Sacks of different widths go through one gripper, so each of its two swinging jaws must be adjustable, 30 mm inward and 60 mm outward from the middle setting. Three of these parts join a jaw's shaft to its comb of fingers. From the axis of the 20 mm shaft with the jaw shut, a crank welded to the shaft offers two M8 threads 32 mm below and 18 mm to each side. The comb has two flat bars, 30 mm high, centred 60 and 238 mm below, with their outer faces 35 mm outward. In a quick stop each part passes about 32 N m from comb to crank. At six per machine, the year's need is 72.

Everything the arm joins lies in one plane, so a flat laser-cut profile in 8 mm S235 is enough. Its upright part runs down the outer faces of both bars and is welded to them. It is about 32 mm wide near the crank, where the bending is greatest, and narrows to 22 mm at the foot.

The head reaches in under the shaft and carries one long slot, 8.4 mm wide and 126 mm between end centres. That is the 36 mm between the two screws plus the 90 mm of adjustment. The slot makes this the weakest section: two strips of 7.8 by 8 mm, 24 mm overall, take 32 N m at about 44 MPa. The head's top edge stays 10 mm below the shaft's surface, which leaves room for the crank's weld at every setting. Two clamped screws also stop the arm from turning, which one could not.

CAD program (FreeCAD, mm):

```python
"""Jaw arm. About the jaw's shaft; its slotted head reaches in under the shaft."""

import FreeCAD as App
import Part
from FreeCAD import Vector

JAW_ARM_T = 8
CRANK_DROP = 32
CRANK_SCREWS = (-18, 18)
JAW_IN, JAW_OUT = 30, 60  # each comb of fingers is set along the slots in its arms, for sacks 320 to 500 wide
JAW_RAIL_H, JAW_RAIL_T, JAW_RAIL_DROPS = 30, 8, (60, 238)
FINGER_D = 12
FINGER_OUT = 21

edge = FINGER_OUT + FINGER_D / 2 + JAW_RAIL_T
tip = -JAW_RAIL_DROPS[1] - JAW_RAIL_H / 2
inner, outer = CRANK_SCREWS[0] - JAW_OUT, CRANK_SCREWS[1] + JAW_IN

# Arm and head in one outline, closed by the head's round end
points = [
    Vector(inner, 12 - CRANK_DROP, 0),
    Vector(edge + 22, 12 - CRANK_DROP, 0),
    Vector(edge + 32, -CRANK_DROP, 0),
    Vector(edge + 22, tip, 0),
    Vector(edge, tip, 0),
    Vector(edge, -12 - CRANK_DROP, 0),
    Vector(inner, -12 - CRANK_DROP, 0),
]
end = Part.Arc(points[-1], Vector(inner - 12, -CRANK_DROP, 0), points[0]).toShape()
outline = Part.Wire(Part.makePolygon(points).Edges + [end])
arm = Part.Face(outline).extrude(Vector(0, 0, JAW_ARM_T))

# Slot for the crank's screws
r = 8.4 / 2
a = Vector(inner, -CRANK_DROP - r, 0)
b = Vector(outer, -CRANK_DROP - r, 0)
c = Vector(outer, -CRANK_DROP + r, 0)
d = Vector(inner, -CRANK_DROP + r, 0)
slot = Part.Wire([
    Part.LineSegment(a, b).toShape(),
    Part.Arc(b, Vector(outer + r, -CRANK_DROP, 0), c).toShape(),
    Part.LineSegment(c, d).toShape(),
    Part.Arc(d, Vector(inner - r, -CRANK_DROP, 0), a).toShape(),
])

result = arm.cut(Part.Face(slot).extrude(Vector(0, 0, JAW_ARM_T)))
Part.show(result)
```
